- A window over the call camera at the top of a robot's screen. It should hide the camera yet let it see.
- Datum: the camera's axis at the front face; mm.
- Opening: an ellipse 59.1 wide and 34.3 high, in a plastic wall 2.5 thick. The window goes in from behind and is bonded there.
- Camera: a 110° lens in a barrel 14 across that reaches 4.8 ahead of the face. Its board lies 9 behind the face.
- Room behind the wall: screw bosses begin at x = ±37.6. In front: no more than 15.
- Load: fingers, cleaning cloths and an occasional knock.
- Indoor light and temperature.
- Quantity: 600 a year.

The lens stands ahead of the face, so a flat pane will not do. I use a dome: half an ellipse turned about its long axis, which stands 12.2 mm out and leaves nearly 6 mm in front of the lens. Its wall is an even 1.6 mm, so that it bends the view little.

The material is smoked polycarbonate. It is clear enough for the camera, dark enough to hide it, and tough against knocks. Moulding gives the polished double curve directly. But bare polycarbonate scratches under cleaning cloths, which would in time haze the view, so the outside gets a clear hard coat, about 0.01 mm thick, with the ears masked for the glue.

The dome fills the opening with 0.1 mm round it at the back of the wall, and up to 1.1 mm at the face, where it has begun to curve in. Behind the wall a rim 1.6 mm thick and 69.6 mm long reaches about 5 mm past the dome at each end. Those two ears take the glue and stop the window from being pulled out forward. They end at x = ±34.8, short of the bosses. The gate is on the end of the rim, out of the camera's sight.

The model, in CadQuery:

```python
"""Camera dome."""

from math import hypot
import cadquery as cq

WALL = 2.5
LENS_RIM_T = 1.6
DOME = (57, 33)
DOME_SINK = 5
DOME_WALL = 1.6  # the hard coat on its outside, about 0.01, is not drawn
DOME_B = hypot(DOME[1] / 2, DOME_SINK)
DOME_A = DOME_B * DOME[0] / DOME[1]


def dome_body(inset=0):
    return (
        cq.Workplane("XY", origin=(0, 0, -DOME_SINK))
        .moveTo(DOME_A - inset, 0)
        .ellipseArc(DOME_A - inset, DOME_B - inset, 0, 180)
        .close()
        .revolve(360, (0, 0), (1, 0))
    )


rim_plane = cq.Workplane("XY", origin=(0, 0, -WALL - LENS_RIM_T))
above_rim = rim_plane.box(
    2 * DOME_A + 10, 2 * DOME_B + 10, DOME_B + 10, centered=(True, True, False)
)
rim = rim_plane.rect(2 * DOME_A + 10, 22).extrude(LENS_RIM_T).edges("|Z").fillet(4)

result = dome_body().intersect(above_rim).union(rim).cut(dome_body(DOME_WALL))
```
